A tracked indoor robot needs the two side walls of its welded hull, 100 a year, each carrying one track's running gear. With y backwards and z up from the floor, in mm, the wall closes a folded pan and deck along (-398, 98), (445, 98), (470, 359), (-445, 359) and (-479, 334). It takes a 69.96 drive spigot at (390, 170) with four M8 on a 100 circle at 45 degrees and two M6 level with the axis on an 84 circle; M16 axle feet at (-364, 126), (-102, 126), (160, 126) and (200, 265); M12 posts at y -263, -1 and 261, z 247.7; M10 screws at (110, 168) and (-150, 168); 10.5 weld-nut pilots at (-353.8, 204.6), (-348.4, 242.9), (-366.6, 277) and (-401.3, 293.9); and an M12 x 1.5 gland at (-270, 338). Drive torque peaks at 70 N m, and a separate doubler backs the front axle.

Every axle of one track hangs on this wall, so their spacing should come from one cut. I make it a flat laser-cut plate of S355, 4.76 mm thick, which welds readily to pan and deck. Having no bends or countersinks, the same blank serves left and right.

The drive's 70 N m reaches the wall through four M8 screws at a radius of 50 mm: 70 / (4 × 0.05) = 350 N each, which is little for this plate.

The spigot hole is 70.3, so the drive is centred with 0.34 mm of play. The axle feet get 16.3 and the posts 12.3, close enough to place them while still passing the threads. The weld nuts' pilots get 10.6. Ordinary screws have normal clearance: 9, 6.6 and 11 mm. Only the gland's hole is tapped after cutting; the plate gives it three turns of thread. The outer corners are rounded to 5 mm.

CAD program (OpenSCAD, mm):

```openscad
// Hull side, drawn flat: X runs backwards (the brief's y), Y up from the floor (the brief's z), and Z through the thickness.

$fn = 96;

T48 = 4.76;
CLEAR = [[3, 3.4], [4, 4.5], [5, 5.5], [6, 6.6], [8, 9], [10, 11]];

function ring(d, count, start = 0) =
    [for (k = [0 : count - 1]) let (a = start + 360 * k / count) d / 2 * [cos(a), sin(a)]];

FLOOR = 98;
HULL_TOP = 359;
NOSE_FOOT = [-398, FLOOR];
NOSE_TIP = [-479, 334];
BROW = [-445, HULL_TOP];
TAIL_FOOT = [445, FLOOR];
TAIL_TOP = [470, HULL_TOP];
TRACK_T = 20;
WHEEL_R = 57;
IDLER_HOLES = ring(125, 10, -36);
SPROCKET = [390, 170];
IDLER = [-410, 232];
RETURN = [200, 265];
ROAD = [for (y = [-255, 7, 269]) [y, WHEEL_R + TRACK_T]];
ARM_AXLE = [109, -49];
ARM_LUG = [75, -26];
PIVOTS = [for (p = ROAD) p - ARM_AXLE];
DAMPER_L = 150;
DAMPER_LEAN = 10;
DAMPER_TOP = ARM_LUG + DAMPER_L * [sin(DAMPER_LEAN), cos(DAMPER_LEAN)];
DAMPER_POSTS = [for (p = PIVOTS) p + DAMPER_TOP];
SLIDE_LEAN = 10;
SLIDER_BOLTS = [for (k = [0 : 3]) IDLER_HOLES[k]];  // a key reaches them through the idler; along the slide and across it
DRIVE_PILOT = 70;
DRIVE_PCD = 100;
GEARBOX_SCREWS = ring(84, 2);
SKIRT_POSTS = [[110, 168], [-150, 168]];  // low in the loop, out of reach of a slack upper run
LAMP_WAY = [-270, 338];

// A convex outline through the corners, rounded to radius r.
module outline(points, r) {
    offset(r = r) offset(delta = -r) polygon(points);
}

module holes(d, spots = [[0, 0]]) {
    for (p = spots) translate(p) circle(d = d);
}

// Places side-view shapes drawn along the idler's slide and across it.
module on_slide() {
    translate(IDLER) rotate(SLIDE_LEAN) children();
}

linear_extrude(T48)
    difference() {
        outline([NOSE_FOOT, TAIL_FOOT, TAIL_TOP, BROW, NOSE_TIP], 5);
        translate(SPROCKET) {
            holes(DRIVE_PILOT + 0.3);
            holes(lookup(8, CLEAR), ring(DRIVE_PCD, 4, 45));
            holes(lookup(6, CLEAR), GEARBOX_SCREWS);
        }
        on_slide() holes(10.6, SLIDER_BOLTS);
        holes(16.3, concat(PIVOTS, [RETURN]));
        holes(12.3, DAMPER_POSTS);
        holes(lookup(10, CLEAR), SKIRT_POSTS);
        holes(12, [LAMP_WAY]);  // M12 x 1.5
    }
```
